This pinion sits on a small brushed motor and drives the first wheel of a servo's gear train. Distances are measured along the shaft from the motor's front face.

- Shaft: plain, Ø1.5, ending at 4.0 mm. The motor's fixed boss reaches 1.1 mm.
- Wheel: brass, 53 teeth, module 0.3, 20°, profile shift -0.35, face from 2.65 to 3.65 mm. It may ride 0.05 lower or 0.15 higher. Centre distance 9.45 mm, ratio 5.3.
- Surroundings: a fixed hood, open towards the wheel, Ø5.0 inside at 1.6 mm and Ø4.7 at its ceiling, 4.3 mm.
- Load: 6.65 mN·m at stall, up to 23,000 rpm, greased.
- The pinion and motor go in together from below, through the hood's bore.
- Quantity: 30,000 a year.

A ratio of 5.3 on 53 teeth means 10 teeth here. So few would be deeply undercut, so the profile is shifted by +0.35, which thickens the roots and matches the wheel's shift at 9.45 mm centres. The tips come to 3.81 mm, which passes the 4.7 mm hood.

The tooth force is only 6.65 mN·m / 1.5 mm = 4.4 N. Brass carries that, and it turns and hobs quickly from bar.

The bore is 1.48 mm, a press fit of 0.02 mm on the plain shaft, with 0.5 mm of brass left under the tooth roots. Chamfers of 0.3 mm lead the shaft in from either end. At 2.5 mm long, the pinion ends flush with the shaft, stays 0.4 mm off the motor's boss, and covers the wheel's face wherever it rides.

CAD program (CadQuery, mm):

```python
"""Motor pinion. z = 0 is its end toward the motor, 1.5 mm from the motor's front face.

The gear's z0 and z1 are heights in the servo, where that face is at 22.1.
"""

import math
import cadquery as cq

LEAD_IN = 0.3  # chamfer at each end of the bore
SHIFT, PRESSURE_ANGLE = 0.35, 20
BACKLASH = 0.03
MODULE, TEETH = 0.3, 10
Z0, Z1 = 23.6, 26.1
PRESS = 0.02
EDGE = 0.15
MOTOR_SHAFT_D = 1.5

tip_d = MODULE * (TEETH + 2 + 2 * SHIFT)
width = Z1 - Z0
bore = MOTOR_SHAFT_D - PRESS


def gear_outline(tip):
    """Involute teeth with round roots; the first tooth points along +x."""
    alpha = math.radians(PRESSURE_ANGLE)
    base = MODULE * TEETH / 2 * math.cos(alpha)
    root = MODULE * (TEETH / 2 - 1.25 + SHIFT)
    foot, top = root + 0.15 * MODULE, tip / 2
    middle = (base + top) / 2
    pitch = 2 * math.pi / TEETH

    def half(r):
        roll = math.acos(min(base / r, 1))
        thickness = math.pi / 2 + 2 * SHIFT * math.tan(alpha) - BACKLASH / MODULE
        return thickness / TEETH + math.tan(alpha) - alpha - math.tan(roll) + roll

    def point(r, turn):
        return r * math.cos(turn), r * math.sin(turn)

    outline = cq.Workplane("XY").moveTo(*point(foot, -half(foot)))
    for k in range(TEETH):
        turn = k * pitch
        outline = (
            outline
            .lineTo(*point(base, turn - half(base)))
            .threePointArc(point(middle, turn - half(middle)), point(top, turn - half(top)))
            .threePointArc(point(top, turn), point(top, turn + half(top)))
            .threePointArc(point(middle, turn + half(middle)), point(base, turn + half(base)))
            .lineTo(*point(foot, turn + half(foot)))
            .threePointArc(point(root, turn + pitch / 2), point(foot, turn + pitch - half(foot)))
        )
    return outline.close()


def bore_section(d, length):
    """The inner side of a half section, from the top down: a bore with a lead-in at each end."""
    return [(d / 2 + LEAD_IN, length), (d / 2, length - LEAD_IN), (d / 2, LEAD_IN), (d / 2 + LEAD_IN, 0)]


def pinion_section(r, length):
    return [(r - EDGE, 0), (r, EDGE), (r, length - EDGE), (r - EDGE, length), *bore_section(bore, length)]


result = (
    cq.Workplane("XZ")
    .polyline(pinion_section(tip_d / 2, width))
    .close()
    .revolve(360, (0, 0, 0), (0, 1, 0))
    .intersect(gear_outline(tip_d + 0.02).extrude(width))
)
```
